The dirt container of a pool cleaner has a hinged cover, and the carrying handle sits on that cover. At the rear a catch must keep the two together while the full container is lifted out, and let go under a thumb pressed from above.

From its pivot, a 3 mm pin pressed into two cheeks on the cover that stand 16.8 mm apart:

- The container's rim ends 2 mm behind the pin; its underside is 12 mm below.
- The cover's plate is 7.3 mm below.
- A spring stands on the plate 14 mm ahead of the pin: 6 mm across, 0.6 mm wire, 19 mm free.
- Of the 60 N on the handle, 28 N reach the catch. They must not open it.
- It should snap shut when the cover is pushed down.
- Thumb force under 10 N; wet, gritty, chlorinated.

Make 60,000 a year.

The 28 N must pass close to the pivot, or lifting would turn the catch. So the hook reaches forward under the rim until it lies directly below the pin. It overlaps the rim by 3.2 mm, with 0.3 mm of play.

Its arm is 3 mm thick and 16.2 mm wide. With the load at the hook's very tip, 4.7 mm from the arm's middle, the stress is 28 × 4.7/24.3 + 0.6 = 6 MPa, low for acetal. That material also turns on a steel pin without grease.

A thumb pad runs forward over the spring, which a stub keeps in place. Pressed, the rocker turns by 18° and the hook swings back 12.3 × sin 18° = 3.8 mm, clear of the rim. The pad's front edge then meets the cover and stops it. Below the hook a slope rides over the rim, so the cover snaps shut.

Apart from the stub, the part is one profile, drafted from its middle plane.

CAD program (CadQuery, mm):

```python
"""Catch. A rocker, pinned to the cover. A thumb on its pad swings the hook out from under the canister's rim; the hook lies under the pin, so the load doesn't open it.
x runs across, y rearward and z up, from the whole cleaner's origin; the pin's axis is at y = 255, z = 235.5."""

import math
import cadquery as cq

THIN = 2.2
CAN = [(48.6, 42), (76, 42), (98, 104), (252, 196), (253, 226), (46.7, 226)]  # y, z of the container's outline, seen from the side
RIM_T = 2.5
CAN_TOP = CAN[-1][1]
SMALL_PIN = (3, 24)
CATCH_AT, CATCH_TRAVEL, CATCH_W, CATCH_PAD = (255, CAN_TOP + 9.5), 18, 16.2, 7  # its pin; its thumb pad's underside above that
CATCH_SPRING, CATCH_SPRING_Y = (6, 0.6, 19), 241  # outer diameter, wire, free length


def tan(degrees):
    return math.tan(math.radians(degrees))


def polar(r, degrees):
    return r * math.cos(math.radians(degrees)), r * math.sin(math.radians(degrees))


def grown(points, by):
    """A counterclockwise polygon with each side moved outward."""
    ring = [cq.Vector(p[0], p[1]) for p in points]
    out = []
    for k, p in enumerate(ring):
        u, v = (p - ring[k - 1]).normalized(), (ring[(k + 1) % len(ring)] - p).normalized()
        q = p + cq.Vector(u.y + v.y, -u.x - v.x) * (by / (1 + u.dot(v)))
        out.append((q.x, q.y, *[r + math.copysign(by, by * u.cross(v).z) for r in points[k][2:]]))
    return out


def outline(points, x):
    """A closed wire around the pin's axis, at x. A third number rounds a corner; the first corner is sharp."""
    ring = [cq.Vector(p[0], p[1]) for p in points]
    wire = cq.Workplane("YZ", origin=(x, *CATCH_AT)).moveTo(*points[0])
    for k, p in enumerate(ring[1:], 1):
        if len(points[k]) > 2:
            r = points[k][2]
            u, v = (ring[k - 1] - p).normalized(), (ring[(k + 1) % len(ring)] - p).normalized()
            half = math.acos(u.dot(v)) / 2
            back = r / math.tan(half)
            start, middle, end = p + u * back, p + (u + v).normalized() * (r * (1 / math.sin(half) - 1)), p + v * back
            wire = wire.lineTo(start.x, start.y).threePointArc((middle.x, middle.y), (end.x, end.y))
        else:
            wire = wire.lineTo(p.x, p.y)
    return wire.close().val()


def swung(point, degrees):
    return polar(math.hypot(*point), math.degrees(math.atan2(point[1], point[0])) + degrees)


edge, hook, plate = CAN[4][0] + 4 - CATCH_AT[0], CAN_TOP - RIM_T - CATCH_AT[1] - 0.3, CAN_TOP + THIN - CATCH_AT[1]
stop = swung((-23, plate), -CATCH_TRAVEL)  # meets the cover when the pad is down
side = [(edge, -3.7), (edge, hook), (-1.2, hook), (-1.2, hook - 1.4), (edge + 1.2, hook - 6.5), (edge + 3, hook - 6.5), (edge + 3, 2, 3), (-2, CATCH_PAD + 2.6, 4),
        (stop[0], CATCH_PAD + 2.6, 2), stop, (stop[0] + 2.4, stop[1]), (stop[0] + 2.4, CATCH_PAD, 1), (-3.3, CATCH_PAD, 1.5), (-0.2, 3.7, 0.8), (-3.7, 3.7, 1.4), (-3.7, -3.7, 3)]
seat = CATCH_AT[1] + CATCH_PAD

# each half narrows outward from the middle
half_w = CATCH_W / 2
half_catch = cq.Solid.makeLoft([outline(side, 0), outline(grown(side, -half_w * tan(0.55)), half_w)], True)

# the spring's post, under the pad
post_r, post_h = (CATCH_SPRING[0] - 1.5) / 2, 3.5
post = cq.Solid.makeCone(post_r, post_r - post_h * tan(8), post_h, cq.Vector(0, CATCH_SPRING_Y, seat + 0.5), cq.Vector(0, 0, -1))

pin_hole = cq.Workplane("YZ", origin=(0, *CATCH_AT)).circle((SMALL_PIN[0] + 0.25) / 2).extrude(10, both=True)

result = (
    cq.Workplane(obj=half_catch)
    .mirror("YZ", union=True)
    .union(cq.Workplane(obj=post))
    .cut(pin_hole)
)
```
